Two spring clips hold a sample plate in a plating bath. They need a common carrier at the foot of a bent rod.
- Clips: 8 mm wide, 24 mm apart, each held by one M3 screw through its 0.8 mm strip, whose inner face lies on the carrier; clips and carrier lean 16° from upright
- Rod: 5 mm round 304, lying along the carrier's face midway between the clips, with about 12 mm of straight length, from 23 to 35 mm above the clips' tips; above that it bends towards the carrier, at a radius of 8 mm
- Measured along the clips, the screws sit 27 mm above the tips; the carrier should stay at least 20 mm above them, so that the sample can go in, and must clear the clips' folded sides, which reach 21.5 mm above the tips
- Load: 65 N down, possibly all on one clip
- Carries the plating current from rod to clips
- Splashed or dipped in acid bath; clips are replaced by the user
- One per machine, 60 machines a year

I make it a flat plate of 304, the rod's own grade, so that it can be welded to the rod and conducts without a loose joint. It is laser-cut, then bevelled, drilled and tapped.

The length is 34 mm, which leaves 5 mm beyond each screw's centre. The height of 14 mm gives the weld the rod's whole straight length to run along. The plate's top 1.7 mm reaches past it, though, to where the rod bends towards the plate: a square upper edge would cut 0.3 mm into the bend, and the rod could not lie flat. That edge therefore has a bevel on the rod's side, 2 mm high and 0.5 mm deep. It runs the plate's whole length, which is simpler to cut than a short one.

The thread sets the thickness: 3 mm holds six turns of M3, enough for clips that are changed now and then. Strength follows by itself. With all the load on one clip, the moment is 65 × 12 = 780 N mm on a section 14 mm high and 3 mm thick. The lean of 16° splits it into 750 N mm along the height, which is 8 MPa, and 215 N mm across the thickness, which is 10 MPa. The tips also hang 29.5 × sin 16° − 1.5 × cos 16° = 6.7 mm to the side of the plate's middle, and this twists it with 65 × 6.7 = 435 N mm, or 12 MPa in shear. Together that is about 27 MPa, or 28 MPa with the bevel taken off the section, while 304 yields at about 205 MPa.

The two threads lie 2.5 mm below the plate's middle. The lower edge is then only 4.5 mm below the screws, 22.5 mm above the tips and 1 mm above the clips' sides. The corners are rounded to 1.5 mm.

The part in build123d (millimetres):

```python
"""Clip bar.

Origin in the middle of the face away from the clips and the rod. +y points up along the clips, whose tips lie BAR_AT below the origin.
"""

import math
from build123d import *

CLIP_PITCH = 24
CLIP_SCREW_AT = 27  # up along the clip from its tip, as is BAR_AT, the bar's middle
BAR_L, BAR_W, BAR_T, BAR_AT = 34, 14, 3, 29.5
BEVEL_H, BEVEL_DEEP = 2, 0.5  # of the upper edge, clear of the rod's bend


def hole(d, depth, lead=0.0, point=180):
    """A hole sunk at each open location, with a lead-in and the angle of its drill's point."""
    r = d / 2
    tip = depth + r * math.tan(math.radians(90 - point / 2))
    mouth = [(r + lead, 0), (r, -lead)] if lead else [(r, 0)]
    section = Wire.make_polygon([(x, 0, z) for x, z in [(0, 0), *mouth, (r, -depth), (0, -tip)]])
    add(Solid.revolve(Face(section), 360, Axis.Z), mode=Mode.SUBTRACT)


with BuildPart() as bar:
    with BuildSketch():
        RectangleRounded(BAR_L, BAR_W, 1.5)
    extrude(amount=BAR_T)
    with BuildSketch(Plane.YZ):  # the bevel's slope, drawn on past the edge
        Polygon((BAR_W / 2 - BEVEL_H, BAR_T), (BAR_W / 2 + BEVEL_H, BAR_T - 2 * BEVEL_DEEP), (BAR_W / 2 + BEVEL_H, BAR_T), align=None)
    extrude(amount=BAR_L, both=True, mode=Mode.SUBTRACT)
    with Locations(*[(s * CLIP_PITCH / 2, CLIP_SCREW_AT - BAR_AT, BAR_T) for s in (-1, 1)]):
        hole(3, BAR_T)

result = bar.part
```
